A 40 kg delta robot hangs from its frame by this part, which carries three drives and a wiring box.

- Datum: underside and robot axis. For each arm, 120° apart, x runs outward along it and y anticlockwise from above.
- Frame, above: M12 bolts at (209, 65) and (209, 105).
- Drives, below, at x 73 to 199, y 42 to 132 (from y 132.5 outward they rise 9 mm above the underside, beside the plate's edge): M8 threads at (86, 120), (136, 53), (136, 120), (186, 53), (186, 120); 6 mm dowels at (161, 53), (161, 120); cable entry at (111, 108).
- Box, above: triangular, walls 73 from the axis, M5 screws at (±34, 57), three M4 earth studs. Cables to the drives stay hidden.
- Plugs on one box wall: 37 mm nuts, 30 above its foot.
- M16 cable gland below, at (43, -25) of one arm.
- Arms, 50 mm thick, rise 40° about axes at x 136, 66 below.
- Each drive reacts 135 N m about its shoulder.
- Splashes; 150 a year.

Almost every feature is a flat face, a hole or a pocket, so I mill the part from 6061 and anodise it black. The threads and the seats of the M8 heads are masked and stay bare, because anodising insulates, and the earth runs from the studs through the plate and the M8 screws to the drives. It is 26 mm thick, with three pads 5 mm higher. Only the pads touch the frame, and they hold M12 threads 26 mm deep. The M8 heads are sunk 8 mm, flush with the top, so the frame can lie over them. Spread over 100 mm, 135 N m puts about 1.35 kN on the screws.

One dowel hole per drive is round and the other a slot toward it, so that small errors in spacing do not jam the dowels.

For the cables, a channel in the underside meets a well in the top. Each is 21 mm deep, so they overlap by 16 mm and nothing shows outside.

The edge over the arms lies at x 115 or less; a raised arm reaches the underside's level only near x 176. Under the plugs the plate is cut back to 74 mm from the axis, because the nuts would clear it by only 11.5 mm.

The part in build123d (millimetres):

```python
"""Base plate."""

import math
from build123d import *

LEGS = (90, 210, 330)  # rear, left and right arm
FRONT = LEGS[1]  # the wall of the box beside this arm carries the connectors
PITCH = {3: 0.5, 4: 0.7, 5: 0.8, 6: 1, 8: 1.25, 12: 1.75}
TAP_DRILL = {3: 2.5, 4: 3.3, 5: 4.2, 6: 5, 8: 6.8, 12: 10.2}
CLEAR = {3: 3.4, 4: 4.5, 5: 5.5, 6: 6.6, 8: 9}
POINT = math.tan(math.radians(20)) / 2  # length of a 140 degree drill point, in diameters
SHORT_LEAD_IN = 0.3
PLATE_T = 26
PAD_T = 31
WING_Y = (38, 132)
WING_CORNER, WING_TIP, PAD_X = 214, 224, 164
WEB_X = 115  # edge over the hubs
NOTCH = (64, 74)  # the plate is cut back to here under the connectors
PLATE_FILLET, PLATE_ROUND, PAD_BEVEL = 14, 5, 3
WING_SCREWS = [(86, 120), (136, 53), (136, 120), (186, 53), (186, 120)]
WING_CBORE = (14, 8)
WING_DOWELS = [(161, 53), (161, 120)]
DOWEL_D, DOWEL_L = 6, 16
DOWEL_FLOAT = 0.5  # each drive's second dowel stands in an H7 slot, with this room toward and away from the first
MOUNT_HOLES, MOUNT_DEPTH = [(209, 65), (209, 105)], 26  # M12, for the overhead frame
CHANNEL, CHANNEL_W = [(111, 110), (90, 57)], 22  # cable way in the underside
WELL, WELL_W = [(88, 51), (59, 34)], 24  # cable way in the top, inside the box
CABLE_WAY_DEPTH = 21
GLAND_AT = (43, -25)  # beside the rear arm
GLAND_D = 16
GLAND_PITCH = 1.5
GLAND_THREAD = 6
BOX_SCREWS = [(-34, 57), (34, 57)]  # at each wall
EARTH_STUDS = [(47, -14), (-44, -6), (-56, 8)]
EARTH_THREAD = 7.5


def sin(angle):
    return math.sin(math.radians(angle))


def cos(angle):
    return math.cos(math.radians(angle))


def turned(angle, x, y=0):
    return (x * cos(angle) - y * sin(angle), x * sin(angle) + y * cos(angle))


def at_legs(points):
    return [turned(a, *p) for a in LEGS for p in points]


def plate_top(x):
    return PAD_T if x > PAD_X else PLATE_T


def lathe_section(*points):
    """Half section in (radius, z), to be revolved about Z."""
    with BuildSketch(Plane.XZ) as section:
        Polygon(*points, align=None)
    return section.sketch


def tapped(d, depth):
    """Blind tapped hole along -Z, drilled two pitches deeper."""
    core, floor = TAP_DRILL[d], depth + 2 * PITCH[d]
    with BuildPart() as hole:
        revolve(lathe_section((0, 0), (d / 2, 0), (d / 2, -depth), (core / 2, -depth), (core / 2, -floor), (0, -floor - POINT * core)), Axis.Z)
    return hole.part


def reamed(d, depth):
    """Blind H7 dowel hole along -Z, with its lead-in."""
    r, core = d / 2, d - 0.2
    with BuildPart() as hole:
        revolve(lathe_section((0, 0), (r + 0.3, 0), (r, -0.3), (r, -depth), (core / 2, -depth), (core / 2, -depth - 1), (0, -depth - 1 - POINT * core)), Axis.Z)
    return hole.part


def slot(a, b, width):
    with BuildSketch() as outline:
        SlotCenterPoint(((a[0] + b[0]) / 2, (a[1] + b[1]) / 2), b, width)
    return outline.sketch


def dowel_slot(d):
    return slot((0, -DOWEL_FLOAT), (0, DOWEL_FLOAT), d)


def slotted(d, depth):
    """Blind H7 dowel slot along -Z, long in Y, with its lead-in."""
    with BuildPart() as hole:
        extrude(dowel_slot(d), amount=-depth)
        loft([dowel_slot(d + 2 * SHORT_LEAD_IN), Pos(0, 0, -SHORT_LEAD_IN) * dowel_slot(d)])
    return hole.part


def near(vertices, points):
    return [v for v in vertices if any(math.dist((v.X, v.Y), p) < 0.1 for p in points)]


def plate_outline():
    near_y, far_y = WING_Y
    corners, hollows, tips = [], [], []
    for a in LEGS:
        root = (NOTCH[1] + near_y / 2) / sin(120) if a == FRONT + 120 else WEB_X
        tips.append([turned(a, WING_CORNER, near_y), turned(a, WING_TIP, (near_y + far_y) / 2), turned(a, WING_CORNER, far_y)])
        hollows.append(turned(a, root, near_y))
        corners.append(turned(a, NOTCH[0] if a == FRONT else 2 * (far_y * sin(120) - WEB_X), far_y))
    notch = turned(FRONT, *NOTCH)
    with BuildSketch() as outline:
        with BuildLine():
            for k, a in enumerate(LEGS):
                ThreePointArc(*tips[k])
                Polyline(tips[k][2], corners[k], *[notch] * (a == FRONT), hollows[(k + 1) % 3], tips[(k + 1) % 3][0])
        make_face()
        fillet(near(outline.vertices(), hollows + [notch]), PLATE_FILLET)
        fillet(near(outline.vertices(), corners + [p for tip in tips for p in tip[::2]]), PLATE_ROUND)
    return outline.sketch


with BuildPart() as plate:
    extrude(plate_outline(), amount=PAD_T)
    with BuildSketch(Plane.XY.offset(PLATE_T)):  # all but the three mounting pads lies lower
        RegularPolygon(2 * PAD_X, 3, rotation=LEGS[0] + 60)
    extrude(amount=PAD_T - PLATE_T, mode=Mode.SUBTRACT)
    chamfer(plate.edges().group_by(Axis.Z)[-1].filter_by(GeomType.LINE).sort_by(SortBy.LENGTH)[-3:], PAD_BEVEL)
    with Locations(*[(*turned(a, x, y), plate_top(x)) for a in LEGS for x, y in WING_SCREWS]):
        CounterBoreHole(CLEAR[8] / 2, WING_CBORE[0] / 2, WING_CBORE[1])
    with Locations(*[(*p, PAD_T) for p in at_legs(MOUNT_HOLES)]):
        CounterBoreHole(TAP_DRILL[12] / 2, 6, MOUNT_DEPTH)
    with Locations(*[(*p, PLATE_T) for p in at_legs(BOX_SCREWS)]):
        add(tapped(5, 12), mode=Mode.SUBTRACT)
    with Locations(*[(*turned(FRONT, *p), PLATE_T) for p in EARTH_STUDS]):
        add(tapped(4, EARTH_THREAD + 1.5), mode=Mode.SUBTRACT)
    with Locations(*[Pos(*p) * Rot(180, 0, 0) for p in at_legs(WING_DOWELS[:1])]):
        add(reamed(DOWEL_D, DOWEL_L / 2 + 1), mode=Mode.SUBTRACT)
    with Locations(*[Rot(0, 0, a) * Pos(*WING_DOWELS[1]) * Rot(180, 0, 0) for a in LEGS]):
        add(slotted(DOWEL_D, DOWEL_L / 2 + 1), mode=Mode.SUBTRACT)
    with Locations(Pos(*turned(LEGS[0], *GLAND_AT)) * Rot(180, 0, 0)):
        CounterBoreHole((GLAND_D - GLAND_PITCH) / 2, GLAND_D / 2, GLAND_THREAD + 4)
    for a in LEGS:  # channel and well overlap, and so lead from each housing into the box
        extrude(slot(*[turned(a, *p) for p in CHANNEL], CHANNEL_W), amount=CABLE_WAY_DEPTH, mode=Mode.SUBTRACT)
        extrude(Plane.XY.offset(PLATE_T) * slot(*[turned(a, *p) for p in WELL], WELL_W), amount=-CABLE_WAY_DEPTH, mode=Mode.SUBTRACT)

result = plate.part
```
